Flat cover for the side of a robot's upper body; one fits either side. 200 a year. Heights are above the floor; widths from the panel's middle, seen from outside.

- Corner covers begin 255.5 mm to either side. Leave an even 1 mm joint.
- It closes the body from 234 to 334 mm.
- Fixing: M4 threads at ±243, at heights of 240 and 320. The upper two also hold a bumper's 2 mm rail.
- Aerial: 110 by 22 mm, at height 292, in a plastic cover of 190 by 52 mm on the panel's outside. Two 2.9 mm screws from behind at ±85. Metal behind the aerial spoils its range, and its lead goes inwards.
- Bumper's lead: at 229 to the right, height 320, in a snap bush for a 6.4 mm hole through 3.5 mm of sheet, rail included.
- Knocks from passers-by; painted white to match.

A flat panel with a few openings is a laser job in DC01, then powder coating. The snap bush grips 3.5 mm and the bumper's rail takes 2, so the sheet is 1.5 mm.

The panel is 509 by 100 mm, which leaves the 1 mm joint at each end. Its corners have a 1 mm radius. Four 4.5 mm holes give the M4 screws a little play to even out the joints.

Behind the aerial the steel is cut away: a window of 140 by 34 mm leaves 15 mm free at each end and 6 mm above and below, and lets the lead in. The plastic cover overlaps the window by 25 mm at the ends and 9 mm above and below, so no opening shows. The lead hole is on one side only. Turned to face the other way, the same panel fits the opposite side.

CAD program (FreeCAD, mm):

```python
"""Side panel."""

import FreeCAD as App
import Part
from FreeCAD import Vector

SKIN, SEAM = 1.5, 1  # thickness of the sheet; gap between two covers
Z_BAND = 234
Z_BAND_TOP = 334
PANEL_Y = 255
POST_HOLE = 12
Z_BUMPER = 320
EDGE_LEAD, EDGE_HOLE = 229, 6.4
POD_SCREW = 85
Z_POD = 292
Z_UPPER, UPPER_T = 236, 8
Z_EDGE_SCREW = Z_UPPER + UPPER_T / 2
CLEAR = {3: 3.4, 4: 4.5, 5: 5.5, 6: 6.6, 8: 9, 10: 11}


def two(x, y=0):
    return [(-x, y), (x, y)]


def rounded_plate(x, y, w, h, r, z, t):
    """A plate centred on (x, y) with rounded corners, from z up to z + t."""
    plate = Part.makeBox(w, h, t, Vector(x - w / 2, y - h / 2, z))
    corners = [e for e in plate.Edges if e.BoundBox.ZLength > t / 2]
    return plate.makeFillet(r, corners)


def holes(points, d):
    """Cutters for round holes through the sheet."""
    return [Part.makeCylinder(d / 2, SKIN + 2, Vector(x, y, -SKIN - 1)) for x, y in points]


def windows(points, w, h, r):
    """Cutters for rounded windows through the sheet."""
    return [rounded_plate(x, y, w, h, r, -SKIN - 1, SKIN + 2) for x, y in points]


def band_panel(seam, heights, cuts):
    """A flat panel of the band between two seams; y is the height over the floor, the outer face lies at z = 0."""
    panel = rounded_plate(0, (Z_BAND + Z_BAND_TOP) / 2, 2 * seam - SEAM, Z_BAND_TOP - Z_BAND, 1, -SKIN, SKIN)
    screws = holes([spot for z in heights for spot in two(seam - POST_HOLE, z)], CLEAR[4])
    return panel.cut(screws + cuts())


def cuts():
    return (
        holes(two(POD_SCREW, Z_POD), CLEAR[3])
        + windows([(0, Z_POD)], 140, 34, 6)
        + holes([(EDGE_LEAD, Z_BUMPER)], EDGE_HOLE)
    )


result = band_panel(PANEL_Y, (Z_EDGE_SCREW, Z_BUMPER), cuts)
Part.show(result)
```
